Inside the round body of a walking-assistant robot, a shelf must carry a 19 V converter (44 × 72 mm), a 5 V converter (36 × 72 mm) and a sensor interface (44 × 72 mm), each held by two M3 screws 64 mm apart under ears 4.5 mm thick, a control card (44 × 64 mm, four M3 at 36 × 56 mm) and a 12 mm panel socket. It is gripped between four pairs of posts on a radius of 105 mm from the body's axis, the first at 25 degrees and the rest at right angles, 14 mm across below and 16 mm above, joined by M6 studs, and the posts press up to 380 N through it. The body's wall is 140 mm from the axis, leads must rise past the shelf, and 20 are needed a year.

Four units and four posts suggest a square: posts in the corners, one unit along each side. Turned so that its corners meet the posts, a 176 mm square holds everything. It also leaves about 50 mm between its sides and the body's wall, where the leads rise.

Each unit is centred 62 mm from the axis. The 44 mm units then start 40 mm out, while their neighbours reach only 36 mm to the side, so there are 4 mm between them. The socket takes a 12.3 mm hole near one post. A 40 mm hole is left in the middle.

The shelf is laser-cut from 5052-H32 and tapped. At 4 mm thick it gives M3 threads of eight pitches, so no nuts are needed underneath. The lower posts press on rings of about 98 mm2, and 380 N there is only 4 MPa.

The model, in CadQuery:

```python
"""Upper shelf."""

import math
import cadquery as cq

CLEAR = {3: 3.4, 4: 4.5, 5: 5.5, 6: 6.6, 8: 9}
UPPER_T = 4
RACK_R, RACK_ANGLE = 105, 25
UPPER_W, UPPER_HOLE, UPPER_ANGLE = 176, 40, RACK_ANGLE + 45
UNIT_R = 62
UNIT_SCREWS = [(0, -32), (0, 32)]
CARD_SCREWS = [(x, y) for x in (-18, 18) for y in (-28, 28)]
DECK_SOCKET_D = 12
DECK_SOCKET_R = 72


def polar(radius, angle):
    return radius * math.cos(math.radians(angle)), radius * math.sin(math.radians(angle))


def ring(diameter, count, start=0):
    return [polar(diameter / 2, start + 360 * k / count) for k in range(count)]


def sector(angle, radius):
    """X points outward at that angle, Z up."""
    return cq.Location(cq.Vector(0, 0, 0), cq.Vector(0, 0, 1), angle) * cq.Location(cq.Vector(radius, 0, 0))


def plan(place, points):
    return [(place * cq.Location(cq.Vector(x, y, 0))).toTuple()[0][:2] for x, y in points]


RACK_POSTS = ring(2 * RACK_R, 4, RACK_ANGLE)
DECK_SOCKET_SPOT = polar(DECK_SOCKET_R, RACK_ANGLE + 180)
CONVERTER_19_PLACE, CARD_SEAT, CONVERTER_5_PLACE, INTERFACE_PLACE = [sector(UPPER_ANGLE + 90 * k, UNIT_R) for k in range(4)]
UNIT_PLACES = [CONVERTER_19_PLACE, CONVERTER_5_PLACE, INTERFACE_PLACE]
UPPER_TAPS = {3: [p for u in UNIT_PLACES for p in plan(u, UNIT_SCREWS)] + plan(CARD_SEAT, CARD_SCREWS)}

shelf = (
    cq.Workplane("XY")
    .box(UPPER_W, UPPER_W, UPPER_T, centered=(True, True, False))
    .edges("|Z")
    .fillet(14)
    .rotate((0, 0, 0), (0, 0, 1), UPPER_ANGLE)
    .faces(">Z")
    .workplane(origin=(0, 0, UPPER_T))
    .hole(UPPER_HOLE)
)
for diameter, spots in ((CLEAR[6], RACK_POSTS), (DECK_SOCKET_D + 0.3, [DECK_SOCKET_SPOT]), *UPPER_TAPS.items()):
    shelf = shelf.faces(">Z").workplane(origin=(0, 0, UPPER_T)).pushPoints(spots).hole(diameter)

result = shelf
```
